This part closes a robot's feeder tower and carries its 7 kg turret. Positions are (x rearward, y right) in mm from the frame's centre.

It rests on tapped bars at x 21.65 and 218.35, y −174 and −104, and on posts at (243, 62), (243, 135) and (320, −273), all M5. The turret's hub, of 160 mm bore, stands at (120, −127) on six M4 screws at 84.5 mm radius; its ring gear, 129.4 mm in radius, passes 2 mm above this part. The pinion's 28.58 mm bearing sits at (178.9, −259.3). M5 standoffs stand at (233, −266), (140, −299), (229, −316), (198, −324) and (254, −296). Three light bars and a cable guide also mount on it. Beside the posts at x 243, the hopper's rear wall ends at x 236.65, from y 24 outward, and a cable saddle begins at x 254; both rise past this part. The folded intake comes to rest on top near (126, −315). One a year, indoors.

Everything here mounts on one level, so a flat plate does the job: 6061, laser-cut, with the small holes drilled and the pinion's bearing seat bored to 28.56 mm for a light press fit. Cutting the hub's holes and that seat in one plate sets the gear's centre distance, to within the 0.25 mm that the hub can shift in its own 4.5 mm screw holes; so the hub's bore is lined up with the plate's, also 160 mm, before the screws are tightened.

At 6 mm thickness the six M4 hub screws can thread straight into the plate, so no nuts are needed below, where the balls pass.

The four screws into the bars lie about 100 to 110 mm from the turret's axis, under the ring gear. A button head is 2.75 mm high and would hit the gear at a 2 mm gap, so these holes are countersunk.

The outline reaches out to the far posts, and a wing at the left gives the intake its resting place. Windows between the load paths save mass.

The model, in build123d:

```python
"""Tower top."""

import math
from build123d import *

def polar(radius, angle, centre=(0, 0)):
    return (centre[0] + radius * math.cos(math.radians(angle)), centre[1] + radius * math.sin(math.radians(angle)))


def heading(start, end):
    return math.degrees(math.atan2(end[1] - start[1], end[0] - start[0]))


M4 = 4
M5_CLEAR = 5.5
M4_CLEAR = 4.5
COUNTERSINK = 11.2
TAPPING_CLEAR = 3.8
BEARING_D = 28.58
PRESS = 0.02
SEAT = round(BEARING_D - PRESS, 2)
SQUARE = 12.7
COARSE = 25.4 / 10
FRAME = 343
CROSS_RAILS = (-104, 25)
MODULE_INSET = 67
WHEEL_AT = FRAME - MODULE_INSET
POST_ON_MODULE = (3, -44)
PLATE_T = 5
REAR_X = 236.65
REAR_POSTS = (62, 135)
TURRET_AT = (120, -127)
TOWER_GAP = 174
TOP_T = 6
TOWER_X = (TURRET_AT[0] - TOWER_GAP / 2, TURRET_AT[0] + TOWER_GAP / 2)
TOWER_BAR_UP = (-35, 0, 35)
TOWER_BAR_Y, THIRD_BAR_Y = (y - TOWER_BAR_UP[2] for y in CROSS_RAILS)  # the bars stand above those at the tower's foot, whose last holes lie over the frame's cross rails
TOP_OUTLINE = [(10, 24), (-20, -50), (-20, -200), (28, -280), (112, -280), (130, -324), (190, -336), (236, -330), (336, -290), (336, -256),
               (272, -218), (272, -95), (310, -66), (278, -4), (252, 20), (252, 143), (237.5, 143), (237.5, 20), (222, 20), (218, 24)]
TOP_WINDOWS = [[(-6, -190), (22, -236), (10, -180), (4, -110), (-6, -110)], [(248, -232), (268, -232), (300, -272), (262, -280)],
               [(42, 0), (42, -62), (78, -36), (114, -27), (114, 0)], [(198, 0), (126, 0), (126, -27), (162, -36), (198, -62)],
               [(42, -192), (42, -254), (136, -254), (136, -228), (114, -227), (78, -218)], [(-8, -98), (20, -80), (20, 12), (16, 12), (-8, -52)],
               [(220, -78), (246, -78), (234, -24), (246, 6), (220, 6)]]
POST_AT = (WHEEL_AT - POST_ON_MODULE[1], POST_ON_MODULE[0] - WHEEL_AT)
LIGHTS = [((92, -268), 0), ((261, -157), 90), ((145, 14), 180)]
LIGHT_SCREW = 40
TURRET_BORE = 160
HUB_SCREWS = 84.5
TURRET_TEETH = (14, 100)
TURRET_LINE = -66
TURRET_PINION = polar(COARSE * sum(TURRET_TEETH) / 2, TURRET_LINE, TURRET_AT)
GEARBOX_POSTS = [(233, -266), (140, -299), (229, -316)]
SENSOR_POSTS = [(198, -324), (254, -296)]
FAIRLEAD_LINE = 28
FAIRLEAD_SCREW = 24
FAIRLEAD_AT = polar(182, FAIRLEAD_LINE, TURRET_AT)


def loop(runs):
    """A face from runs of one point, or of three points on an arc, joined by straight lines."""
    edges = []
    for run, following in zip(runs, runs[1:] + runs[:1]):
        if len(run) == 3:
            edges.append(Edge.make_three_point_arc(*run))
        if math.dist(run[-1], following[0]) > 1e-6:
            edges.append(Edge.make_line(run[-1], following[0]))
    face = Face(Wire(edges))
    return face if face.normal_at().Z > 0 else -face


def arc(centre, radius, start, end):
    return [polar(radius, angle, centre) for angle in (start, (start + end) / 2, end)]


def rounded(corners, radius):
    """A polygon with round corners; a corner (x, y, r) has a radius of its own."""
    runs = []
    for before, corner, after in zip(corners[-1:] + corners, corners, corners[1:] + corners[:1]):
        arrive = heading(before, corner)
        turn = (heading(corner, after) - arrive + 180) % 360 - 180
        slope = math.tan(math.radians(abs(turn) / 2))
        room = 0.45 * min(math.dist(before[:2], corner[:2]), math.dist(corner[:2], after[:2]))
        r = min(corner[2] if len(corner) > 2 else radius, room / slope) if slope > 1e-6 else 0
        side = math.copysign(90, turn)
        centre = polar(r, arrive + side, polar(-r * slope, arrive, corner))
        runs.append(arc(centre, r, arrive - side, arrive - side + turn) if r else [corner[:2]])
    return loop(runs)


def circle_of(radius, count, start=0, centre=(0, 0)):
    return [polar(radius, start + 360 * k / count, centre) for k in range(count)]


def holes(diameter, points):
    with Locations(*points):
        Circle(diameter / 2, mode=Mode.SUBTRACT)


def windows(polygons, radius=3):
    add([rounded(corners, radius) for corners in polygons], mode=Mode.SUBTRACT)


def both_ways(values):
    return [sign * value for value in values for sign in (-1, 1)]


FAIRLEAD_SCREWS = circle_of(FAIRLEAD_SCREW, 2, FAIRLEAD_LINE + 90, FAIRLEAD_AT)
REAR_POST_AT = [(REAR_X + SQUARE / 2, y) for y in REAR_POSTS]
TOWER_BAR_X = (TOWER_X[0] - PLATE_T - SQUARE / 2, TOWER_X[1] + PLATE_T + SQUARE / 2)
TOWER_TOP_SCREWS = [(x, TOWER_BAR_Y + y) for x in TOWER_BAR_X for y in TOWER_BAR_UP[::2]]
LIGHT_SCREWS = [polar(s, turn, centre) for centre, turn in LIGHTS for s in both_ways([LIGHT_SCREW])]

with BuildPart() as top:
    with BuildSketch():
        add(rounded(TOP_OUTLINE, 10))
        holes(TURRET_BORE, [TURRET_AT])
        holes(M4, circle_of(HUB_SCREWS, 6, 0, TURRET_AT))
        holes(SEAT, [TURRET_PINION])
        holes(M5_CLEAR, [*GEARBOX_POSTS, *SENSOR_POSTS, *REAR_POST_AT, POST_AT])
        holes(M4_CLEAR, LIGHT_SCREWS)
        holes(TAPPING_CLEAR, FAIRLEAD_SCREWS)
        windows(TOP_WINDOWS, 4)
    extrude(amount=TOP_T)
    with Locations(*[(*at, TOP_T) for at in TOWER_TOP_SCREWS]):  # the ring gear runs over these
        CounterSinkHole(M5_CLEAR / 2, COUNTERSINK / 2, TOP_T, 90)

result = top.part
```
